A drone's video radio gives off up to 2 W inside a closed belly, and this part carries that heat to the air below, where the propellers' wash passes. It sticks to a 0.5 mm heat-conducting pad on the radio's flat metal can, 22 mm across the aircraft by 19 mm along it, and may stand in a window of 30.2 x 22.2 mm, centred on the can, in the belly cover. That cover's outer face lies 7 mm below the can, and the part may stand at most 1 mm proud of it; it is seen and touched, and 15,000 are made a year.

Two watts from a can of about 4 cm² need more surface. A finned length of 6063-T6 gives it: 29 mm wide, 21 mm long and 6.5 mm high, with eight fins 1.2 mm thick on a 1.5 mm base. The finned side has about 23 cm². At an assumed 25 W/m²K in the wash, 2 W raises it about 35 K above the air, which has to be tested. With the rotors stopped there is no wash: at about 8 W/m²K, 2 W would raise it some 109 K, too hot for a hand and for the radio. The designer of the flight board, which carries the radio, is therefore asked to hold it to about 0.6 W whenever the rotors stand still, which gives some 33 K, and to throttle it further if the metal passes 60 °C.

The section is constant, so it is extruded and sawn to length. Hands touch the fins, and sharp tips or saw burrs would scratch them: the section rounds the tips by 0.3 mm, which leaves each a flat of 0.6 mm, and the sawn ends are deburred, their edges broken by about 0.2 mm, before anodising. The fins run along the aircraft, with 2.8 mm gaps for the air. With the pad the height is 7 mm, flush with the cover, and 0.6 mm stays free on every side of the window. Black anodising protects the exposed metal and helps it radiate.

The part in OpenSCAD (millimetres):

```openscad
// Radio sink. The origin is the middle of its face on the pad, 0.5 mm below the radio's can; z points up, and y runs along the aircraft.

$fn = 96;

SINK = [29, 36, 6.5];  // width, a length not used here, height
SINK_BASE = 1.5;
SINK_FINS = 8;
SINK_FIN = 1.2;  // thickness
SINK_TIP_R = 0.3;  // hands touch the fins' tips
RADIO_SINK = 21;  // the length sawn off, its ends deburred before anodising; the fins stand in the belly cover's window

module fin_section() {
    hull() {
        translate([0, -SINK_BASE]) square([SINK_FIN, SINK_BASE]);
        for (x = [SINK_TIP_R, SINK_FIN - SINK_TIP_R])
            translate([x, -SINK[2] + SINK_TIP_R]) circle(SINK_TIP_R);
    }
}

module sink_section() {
    width = SINK[0];
    pitch = (width - SINK_FIN) / (SINK_FINS - 1);
    translate([-width / 2, -SINK_BASE]) square([width, SINK_BASE]);
    for (i = [0 : SINK_FINS - 1])
        translate([-width / 2 + i * pitch, 0]) fin_section();
}

rotate([90, 0, 0])
    linear_extrude(RADIO_SINK, center = true)
        sink_section();
```
